In the aluminium block of a hand-pumped press, a 6 mm steel ball lets oil pass upward from the pump and must hold back 40 MPa from above each time the pump draws, about 40 times a minute. The ball needs a seat in a vertical passage: a 3 mm duct comes up through a flat shoulder into an 8 mm bore, 6 mm high, which then widens to 9 mm. With that shoulder as zero, the shut ball's centre belongs at 7.7 mm, because a pin ending at 12 mm limits its lift to 1.3 mm; 300 seats are needed a year, and they are put in from above.

Shut, the ball is pressed down with 40 MPa × 14.1 mm² = 565 N on a narrow ring, at every stroke. The block's aluminium would be beaten out of shape, so the ball gets a turned insert of 42CrMo4.

The seat is a 90° cone from 5 mm down to the 3 mm bore. A 6 mm ball touches it at 4.24 mm, between both edges, and its centre then stands 1.74 mm above the insert's 6 mm height, as asked.

The outside is 8.03 mm, a press fit in the 8 mm bore, with a slim taper over the first millimetre to start it straight. The fit needs no thread or clamp, because the high pressure comes from above and drives the insert onto its shoulder: 40 MPa × 50 mm² = 2 kN over 36 mm² is 55 MPa, which the hard aluminium alloy carries.

CAD program (build123d, mm):

```python
"""Outlet seat."""

from build123d import *

DOWN = (0, 0, -1)
TIGHT = 0.03  # interference, on the diameter
FINE_EDGE = 0.3
LEAD_IN = 1
MOUTH = 2 * FINE_EDGE  # the taper makes the foot this much narrower than the outside, on the diameter
DUCT_D = 3
BALL_SEAT_D = 5
VALVE_BORE = 8
OUTLET_SEAT_H = 6


def half_section(*corners):
    """The sketch of a turned shape, from corners (diameter, z)."""
    with BuildSketch(Plane.XZ) as sketch:
        Polygon(*[(d / 2, z) for d, z in corners], align=None)
    return sketch.sketch


def countersink(at, way, d):
    """Cuts a cone of 90 degrees."""
    section = half_section((0, 0), (d, 0), (0, d / 2))
    revolve(Plane(at, z_dir=way).location * section, Axis(at, way), mode=Mode.SUBTRACT)


outside = VALVE_BORE + TIGHT
with BuildPart() as seat:
    revolve(half_section((DUCT_D, 0), (outside - MOUTH, 0), (outside, LEAD_IN), (outside, OUTLET_SEAT_H), (DUCT_D, OUTLET_SEAT_H)), Axis.Z)
    countersink((0, 0, OUTLET_SEAT_H), DOWN, BALL_SEAT_D)

result = seat.part
```
